We need a mast to raise a drone's satellite antenna and compass above its power leads, which carry 68 A in a hover. The compass must sit at least 120 mm above the hatch, and the top of the 14 mm high antenna no more than 235 mm above it.

Measure from the hatch's top face. The foot's socket has an 11.3 mm bore, its floor at 3 mm and its mouth at 18 mm. A 2 mm dog point enters from the front at 11 mm. The upper fitting has an 11.3 mm socket, 12 mm deep. Its own 2 mm dog point, also from the front, stands 7.5 mm below the mast's top. The antenna's base comes 8 mm above the mast's top.

The antenna's plug, 2.6 x 8 mm in section, is threaded down the inside. The antenna weighs 32 g. Rain and pesticide reach the mast, and it must not disturb a compass. Make 200 a year.

Plain drawn tube does this job with a saw cut and two holes. I use 6061-T6, which is light and not magnetic. Rain and pesticide would pit it bare, so I have it black anodised after drilling.

The sockets call for a tube just under 11.3 mm, and the 11.11 mm stock size slides in. The plug decides the wall: its section is 8.4 mm corner to corner, and a 1.2 mm wall leaves a bore of 8.7 mm. That wall is also deep enough to hold a dog point.

At 124 mm long, the mast puts the antenna's base 3 + 124 + 8 = 135 mm above the hatch. That is 15 mm more than the compass needs, and well under the height limit.

Two 2.05 mm holes, 8 and 116.5 mm from the lower end, take the dog points. I drill both from the same side in one jig, because any twist between them would turn the compass.

CAD program (build123d, mm):

```python
"""Mast, along Z from its lower end, which stands 3 mm above the hatch's top face. The front is -X."""

from build123d import *

MAST_D = 11.112
MAST_WALL = 1.2
MAST_L = 124
MAST_FLOOR = 3
DOG_D = 2
HEAD_SOCKET = 12


def facing(at, way):
    """The place at a point whose z points along way."""
    return Plane(at, z_dir=way).location


def ring(outside, bore, length):
    with BuildPart() as part:
        with BuildSketch():
            Circle(outside / 2)
            Circle(bore / 2, mode=Mode.SUBTRACT)
        extrude(amount=length)
    return part.part


MAST_SCREW_Z, HEAD_SCREW_Z = 11, 4.5
DOG_ZS, DOG_HOLE = (MAST_SCREW_Z - MAST_FLOOR, MAST_L - HEAD_SOCKET + HEAD_SCREW_Z), DOG_D + 0.05

with BuildPart() as part:
    add(ring(MAST_D, MAST_D - 2 * MAST_WALL, MAST_L))
    with Locations(*[facing((-MAST_D / 2, 0, z), (-1, 0, 0)) for z in DOG_ZS]):
        Hole(DOG_HOLE / 2, MAST_D / 2)

result = part.part
```
